The drum of a mobile cart ends in a raw sheet edge, and this part has to cover it, hold it round and lead in an 18 kg lamp unit, 292 mm across, that people lower by hand. Six cones under the unit, each above a foot, widen from 268 mm across, measured over all six, to its full width. The drum is rolled from 2 mm sheet, 325 mm across outside; its edge can lie 2 mm out of place either way, and it has a weld bead inside. Six guide rails stand inside it every 60 degrees, with their tops 2 mm below the drum's edge and an M4 thread in each, 154.5 mm from the axis. The bead lies 10 degrees from a rail, but the fitter won't check which one. Hands and cloths pass over the part daily. 200 a year.

I cut a ring by laser from 6061 plate, 331 mm outside, 295 mm inside and 6 mm thick, and mill the details into it. The blank leaves little to remove, and anodising gives a hard face for the lamp unit to land on.

The underside has a groove 2 mm deep, so the ring rests on the rails while the drum's edge sits in it. It is 4 mm wide for the 2 mm wall, and its chamfered mouth catches an edge that lies 2.5 mm inside or 2 mm outside its place. Six 7 mm reliefs, 60 degrees apart, make room for the weld bead whichever way the ring is turned.

The bore clears the lamp unit by 1.5 mm a side and has a 1.5 mm chamfer on top as a lead-in. Alone that would catch the unit only 3 mm aside; with the unit's cones it does so from 15 mm. The outer edge is rounded to 2 mm for hands. Six countersunk M4 screws lie flush, so nothing catches a foot or a cloth.

CAD program (OpenSCAD, mm):

```openscad
// Rim.

$fn = 96;
eps = 0.01;

CLEARANCE_M4 = 4.5;
M4_SINK_D = 9;  // ISO 10642

function polar(radius, angle) = [radius * cos(angle), radius * sin(angle)];

SEAM_ANGLES = [0:60:300];  // steps from one bead relief to the next
RAIL_ANGLES = [45:60:345];
DRUM_R = 162.5;
DRUM_T = 2;
DRUM_Z = 114;
DRUM_H = 444;
DRUM_BORE = DRUM_R - DRUM_T;
DRUM_SEAM = 35;
RIM_R = 165.5;
RIM_BORE = 147.5;
RIM_T = 6;
RIM_Z = 556;
RIM_EDGE = 2;
RIM_LEAD = 1.5;
RIM_GROOVE = 4;
GROOVE_LEADS = [1.5, 1];  // the groove's mouth catches an edge that lies 2.5 inside or 2 outside its place
BEAD_RELIEF = 7;
BEAD_RELIEFS = [for (a = SEAM_ANGLES) polar(DRUM_BORE, DRUM_SEAM + a)];  // one meets the seam whichever way the rim is screwed on
RIM_SINK = DRUM_Z + DRUM_H - RIM_Z;
DRUM_MIDDLE = DRUM_R - DRUM_T / 2;
RAIL_SCREW_R = 154.5;

module outline() {
    polygon(concat(
        [[RIM_BORE, 0], [RIM_R, 0]],
        [for (a = [0:3.75:90]) [RIM_R - RIM_EDGE, RIM_T - RIM_EDGE] + polar(RIM_EDGE, a)],
        [[RIM_BORE + RIM_LEAD, RIM_T], [RIM_BORE, RIM_T - RIM_LEAD]]
    ));
}

// the groove that seats on the drum's edge
module groove() {
    inner = DRUM_MIDDLE - RIM_GROOVE / 2;
    outer = DRUM_MIDDLE + RIM_GROOVE / 2;
    polygon([
        [inner - GROOVE_LEADS[0] - eps, -eps],
        [outer + GROOVE_LEADS[1] + eps, -eps],
        [outer, GROOVE_LEADS[1]],
        [outer, RIM_SINK],
        [inner, RIM_SINK],
        [inner, GROOVE_LEADS[0]]
    ]);
}

// countersunk hole, its mouth at z = 0
module screw_hole() {
    sink = (M4_SINK_D - CLEARANCE_M4) / 2;
    translate([0, 0, -RIM_T - 1])
        cylinder(h = RIM_T + 1, d = CLEARANCE_M4);
    translate([0, 0, -sink])
        cylinder(h = sink + eps, d1 = CLEARANCE_M4, d2 = M4_SINK_D + 2 * eps);
}

module rim() {
    difference() {
        rotate_extrude($fn = 360)
            difference() {
                outline();
                groove();
            }
        for (p = BEAD_RELIEFS)
            translate(p)
                cylinder(h = 2 * RIM_SINK, d = BEAD_RELIEF, center = true);
        for (a = RAIL_ANGLES)  // flush screws
            translate(concat(polar(RAIL_SCREW_R, a), [RIM_T]))
                screw_hole();
    }
}

rim();
```
